A lid on a round drum is held shut by a magnet, 50 mm across, with an M5 thread in its base. Design the housing that carries the magnet and hides its wiring. It is fixed for good to a steel band of 503.8 mm outside radius, 45 mm high. The magnet's axis stands 38.2 mm out from the band, and its seat is 18 mm below the band's top edge, with a 1 mm shim, 15 mm across, between seat and magnet. The magnet's lead comes out of its base 14 mm to one side of the axis; the cable arrives from the side through an M16 gland. A fitter must reach the magnet's bolt, and a separate cover then closes the opening. Someone tugging at the locked lid pulls the magnet up with 400 N. Splashing water and honey; 120 a year.

At 120 a year this is a folding job: one laser-cut blank of 2 mm stainless 304. The top is folded down at the back and both sides, giving a box 90 wide, 45 high and 64 mm deep. Front and underside stay open for the fitter. The top has no seam, but the folds leave a notch of 6 x 4 mm open at each of its four corners, and water would enter there. Each is therefore built up with weld over a copper backing bar and dressed flush. The shim also lets water creep under the magnet to the lead's hole, so the fitter fills this round the lead with silicone, over its full depth.

The sides run 1.5 mm past the back, because the band curves away by about 2 mm at the corners, and the weld closes what is left. These sides carry the pull. 400 N at 38.2 mm is 15 N m; two 2 mm plates, which meet the band over 22 mm, from 5 mm below the top, see about 47 MPa. The top between them works harder: 400 N midway over 86 mm is 8.6 N m, and 64 mm of width less the bolt's hole would alone see about 220 MPa. That is about where 304 begins to yield, though the fold at the back takes a share. To yield right through, a single top would need over 500 N, so the lid would stay locked, but a hard tug might leave a slight bend. A second 2 mm plate, 80 x 50 mm and with the same two holes, therefore lies under the top, tacked to it at the front edge and clamped by the magnet's bolt. The two bend together, and see about 125 MPa. Past a 2.2 mm lock washer, 4 mm of sheet and the shim, a bolt M5 x 12 would reach only 4.8 mm into the magnet, so M5 x 16, which reaches 8.8 mm, is asked of the designer of the magnet's fixing.

The top and the plate under it have a 5.5 mm hole for the magnet's bolt and a 9 mm one for its lead; one side has 16.2 mm for the gland. The sides' front edges turn inwards as lips for the cover. M4 would find under three threads in 2 mm sheet, so the lips have holes for clinch nuts.

The model, in CadQuery:

```python
"""Lock box. The top is folded down at the back and both sides; the sides reach the band, and have lips for the cover.

The origin is on the band's outer face, 18 mm below its top edge, in the middle of the box's width; y points up and z away from the drum.
"""

import cadquery as cq

DRUM_R = 500
WALL = 0.8
BAND_T = 3
BAND_R = DRUM_R + WALL + BAND_T
LOCK_R = 542
LOCK_LEAD_X = 14
LOCK_LEAD_HOLE = 9
LOCK_W, LOCK_H, LOCK_D, LOCK_LIP, LOCK_SCREW_X, LOCK_GLAND_Z, LOCK_REACH = 90, 45, 64, 18, 35, 28, 1.5
SHEET = 2  # thickness; the sheet is bent to an inner radius of one thickness
BEND = 2 * SHEET
BOX_START = BEND + 1  # from here down, past the top's bend, the sides widen to reach the band
GLAND_HOLE = 16.2
CLINCH_HOLE = 5.4
PLATE_W, PLATE_L = 80, 50  # the second plate, which stiffens the top
CLEAR = {3: 3.2, 4: 4.5, 5: 5.5, 6: 6.6, 8: 9, 10: 11}


def pair(apart):
    return -apart / 2, apart / 2


OUT = LOCK_W / 2
IN = OUT - SHEET
LOCK_SCREWS = [(x, -LOCK_H / 2) for x in pair(2 * LOCK_SCREW_X)]
LOCK_AXIS = LOCK_R - BAND_R

# top and both sides
sides = (
    cq.Workplane("XY", origin=(0, 0, BEND))
    .moveTo(-OUT, -LOCK_H)
    .lineTo(-OUT, -BEND)
    .tangentArcPoint((BEND, BEND))
    .lineTo(OUT - BEND, 0)
    .tangentArcPoint((BEND, -BEND))
    .lineTo(OUT, -LOCK_H)
    .lineTo(IN, -LOCK_H)
    .lineTo(IN, -BEND)
    .tangentArcPoint((-SHEET, SHEET))
    .lineTo(BEND - OUT, -SHEET)
    .tangentArcPoint((-SHEET, -SHEET))
    .lineTo(-IN, -LOCK_H)
    .close()
    .extrude(LOCK_D - 2 * BEND)
)

# top, folded down at the back
top = (
    cq.Workplane("YZ")
    .moveTo(-LOCK_H, 0)
    .lineTo(-BEND, 0)
    .tangentArcPoint((BEND, BEND))
    .lineTo(0, LOCK_D)
    .lineTo(-SHEET, LOCK_D)
    .lineTo(-SHEET, BEND)
    .tangentArcPoint((-SHEET, -SHEET))
    .lineTo(-LOCK_H, SHEET)
    .close()
    .extrude(LOCK_W / 2 - BEND - SHEET, both=True)
)

# lip for the cover
lip = (
    cq.Workplane("XZ", origin=(0, -BEND - SHEET, 0))
    .moveTo(OUT, LOCK_D / 2)
    .lineTo(OUT, LOCK_D - BEND)
    .tangentArcPoint((-BEND, BEND))
    .lineTo(OUT - LOCK_LIP, LOCK_D)
    .lineTo(OUT - LOCK_LIP, LOCK_D - SHEET)
    .lineTo(OUT - BEND, LOCK_D - SHEET)
    .tangentArcPoint((SHEET, -SHEET))
    .lineTo(IN, LOCK_D / 2)
    .close()
    .extrude(LOCK_H - BEND - 2 * SHEET)
)

# side wall back to the band
reach = cq.Workplane("XY", origin=(IN, -LOCK_H, -LOCK_REACH)).box(
    SHEET, LOCK_H - BOX_START, LOCK_REACH + BEND, centered=False
)

def hood(inset):
    """A block as wide and deep as the top, rounded like its folds; inset by one thickness, it is the space within them."""
    return (
        cq.Workplane("XY", origin=(inset - OUT, -BEND - SHEET, inset))
        .box(LOCK_W - 2 * inset, BEND + SHEET - inset, LOCK_D - inset, centered=False)
        .faces(">Y")
        .edges("|Z or <Z")
        .fillet(BEND - inset)
    )


# the top's corners, which the folds leave open: built up with weld and dressed flush
corners = (
    cq.Workplane("XZ", origin=(0, SHEET, LOCK_D / 2))
    .rect(LOCK_W, LOCK_D, forConstruction=True)
    .vertices()
    .rect(2 * (BEND + SHEET), 2 * BEND)
    .extrude(LOCK_H)
    .intersect(hood(0))
    .cut(hood(SHEET))
)

# second plate, tacked under the top
plate = cq.Workplane("XZ", origin=(0, -SHEET, LOCK_D / 2)).rect(PLATE_W, PLATE_L).extrude(SHEET)

box = sides.union(top).union(corners).union(plate)
for part in (lip, reach):
    box = box.union(part).union(part.mirror("YZ"))

clinch_holes = (
    cq.Workplane("XY", origin=(0, 0, LOCK_D))
    .pushPoints(LOCK_SCREWS)
    .circle(CLINCH_HOLE / 2)
    .extrude(-SHEET)
)
# through top and plate; the lead's hole is filled round the lead with silicone
lock_hole = cq.Workplane("XZ").center(0, LOCK_AXIS).circle(CLEAR[5] / 2).extrude(2 * SHEET)
lead_hole = cq.Workplane("XZ").center(LOCK_LEAD_X, LOCK_AXIS).circle(LOCK_LEAD_HOLE / 2).extrude(2 * SHEET)
gland_hole = (
    cq.Workplane("YZ", origin=(LOCK_W / 2, 0, 0))
    .center(-LOCK_H / 2, LOCK_GLAND_Z)
    .circle(GLAND_HOLE / 2)
    .extrude(-SHEET)
)

result = box.cut(clinch_holes).cut(lock_hole).cut(lead_hole).cut(gland_hole)
```
